We need the left side of the sloping cover over a guide robot's base. It encloses the battery's room, so UL 94 V-0 applies. Heights are above the floor, angles from the front toward the left, and y points back.

- The base rim's top edge is at 87, radius 265 outside and 262 inside. Inside it, pads at radius 251 and height 80 lie at 58°, 108° and 166°; 3.9 mm tapping screws rise 16 mm out of them.
- A deck of radius 174 has its top at 220, with a black disc of radius 165.2 on it. A scanner looks out above 224.
- The skin runs from radius 265 at the rim to 179 at 223, 2 mm fuller than a cone.
- It meets the front panel on the line through (−133, −120) and (−211, −160), and the right half at x = 0. Both these seams are 0.8 mm; the one over the rim is 0.4 mm.
- The tyre reaches x = −168 and height 213.

Shoes and trolleys knock it. Yearly: 1,000.

The fire class and the knocks lead to ABS V0, injection moulded in its final colour, so scratches don't show a second one. The wall is 3 mm.

The deck carries the top edge: a 3 mm flange lies on it and ends at height 223, below the scanner's view. Its bore of radius 166 leaves 0.8 mm round the black disc. The inside corner under the flange is rounded to 1.5 mm.

At the foot a lip 2.2 mm thick reaches 7 mm down inside the rim. It closes the seam to view; the deck and the screws hold the cover against knocks. It stands 1.4 mm off the rim's wall.

Three bosses of 7.6 mm with 3.1 mm pilots stand on the rim's pads and take the screws from below, where nobody sees them. To remove the cover, one undoes these, lifts it out of the rim and takes it off sideways.

The part in FreeCAD (millimetres):

```python
"""Left skirt."""

import FreeCAD as App
import Part
from FreeCAD import Vector
from math import cos, radians, sin, sqrt, tan

WALL = 3
SEAM = 0.8
DRAFT = 1
RIM_R = 265
RIM_Z1 = 87
WELL_R = 251
WELL_Z = 80
SKIRT_WELLS = (58, 108, 166)
SKIRT_TOP_R, SKIRT_BULGE, SLOT_Z0, SLOT_Z1 = 179, 2, 223, 242
SKIRT_SEAM = ((133, -120), (211, -160))
SKIRT_LIP_Z, SKIRT_BORE_R, LIP_T = WELL_Z, 166, 2.2
BOSS_D = 7.6
PILOT_D = 3.1
LOWER_Z = SLOT_Z0 - WALL
UP = Vector(0, 0, 1)


def rise(length, angle):
    return length * tan(radians(angle))


def around(r, angles, z):
    """Points on a circle at height z, by their angles from the front toward -x."""
    return [Vector(-r * sin(radians(a)), -r * cos(radians(a)), z) for a in angles]


def pins(points, d, length, draft):
    """Round bosses or holes that start at the points and widen by the draft."""
    cones = [Part.makeCone(d / 2, d / 2 + rise(length, draft), length, p) for p in points]
    return cones[0].multiFuse(cones[1:])


def skirt_r(z, inset=0):
    """Radius of the skirt, a slightly full cone, at height z and so far under its skin."""
    a, b = Vector(RIM_R, 0, RIM_Z1), Vector(SKIRT_TOP_R, 0, SLOT_Z0)
    bend = (b - a).Length ** 2 / (8 * SKIRT_BULGE) + SKIRT_BULGE / 2
    inward = (b - a).cross(Vector(0, 1, 0)).normalize()
    centre = (a + b) * 0.5 + inward * (bend - SKIRT_BULGE)
    return centre.x + sqrt((bend - inset) ** 2 - (z - centre.z) ** 2)


def skirt_body(inset, z0, z1):
    low, middle, high = [Vector(skirt_r(z, inset), 0, z) for z in (z0, (z0 + z1) / 2, z1)]
    arc = Part.Arc(low, middle, high).toShape()
    sides = Part.makePolygon([high, Vector(0, 0, z1), Vector(0, 0, z0), low])
    profile = Part.Face(Part.Wire([arc] + sides.Edges))
    return profile.revolve(Vector(0, 0, 0), UP, 360)


SKIRT_LIP_R = RIM_R - WALL - 1.4


def skirt_seam(gap):
    """Two points on the seam between the front panel and the left skirt half, moved toward the half by the gap."""
    a, b = [Vector(x, y, 0) for x, y in SKIRT_SEAM]
    way = (b - a).normalize()
    points = [a + way * run + UP.cross(way) * gap for run in (-60, 160)]
    return [Vector(-p.x, p.y, 0) for p in points]


def skirt_piece(plan, angles):
    """A part of the skirt: its top flange lies on the lower deck, its lip stands in the rim, its bosses on the rim's wells."""
    foot = RIM_Z1 + SEAM / 2
    lip = Part.makeCone(SKIRT_LIP_R - 0.2, SKIRT_LIP_R, foot - SKIRT_LIP_Z, Vector(0, 0, SKIRT_LIP_Z))
    part = skirt_body(0, foot, SLOT_Z0).fuse(lip)

    room_r = SKIRT_LIP_R - LIP_T
    room = skirt_body(WALL, SKIRT_LIP_Z - 1, LOWER_Z).common(
        Part.makeCone(room_r, room_r - rise(SLOT_Z0, DRAFT), SLOT_Z0, Vector(0, 0, SKIRT_LIP_Z - 1))
    ).Solids[0]
    top_edges = [e for e in room.Edges if e.CenterOfMass.z > LOWER_Z - 0.01]
    part = part.cut(room.makeFillet(WALL / 2, top_edges))
    part = part.cut(Part.makeCylinder(SKIRT_BORE_R, 2 * WALL, Vector(0, 0, LOWER_Z - 1)))

    area = Part.Face(Part.makePolygon(plan + [plan[0]]))
    part = part.common(area.extrude(UP * SLOT_Z1))

    wells = around(WELL_R, angles, WELL_Z)
    bosses = pins(wells, BOSS_D, 40, DRAFT / 2)
    part = part.fuse(bosses.common(skirt_body(WALL / 2, WELL_Z - 1, SLOT_Z0)))
    pilots = pins(wells, PILOT_D, 40, -DRAFT / 4)
    part = part.cut(pilots.common(skirt_body(WALL - 0.3, WELL_Z - 1, SLOT_Z0)))
    return part.removeSplitter()


seam = skirt_seam(SEAM / 2)
plan = seam + [
    Vector(seam[1].x, 300, 0),
    Vector(-SEAM / 2, 300, 0),
    Vector(-SEAM / 2, seam[0].y, 0),
]

result = skirt_piece(plan, SKIRT_WELLS)
Part.show(result)
```
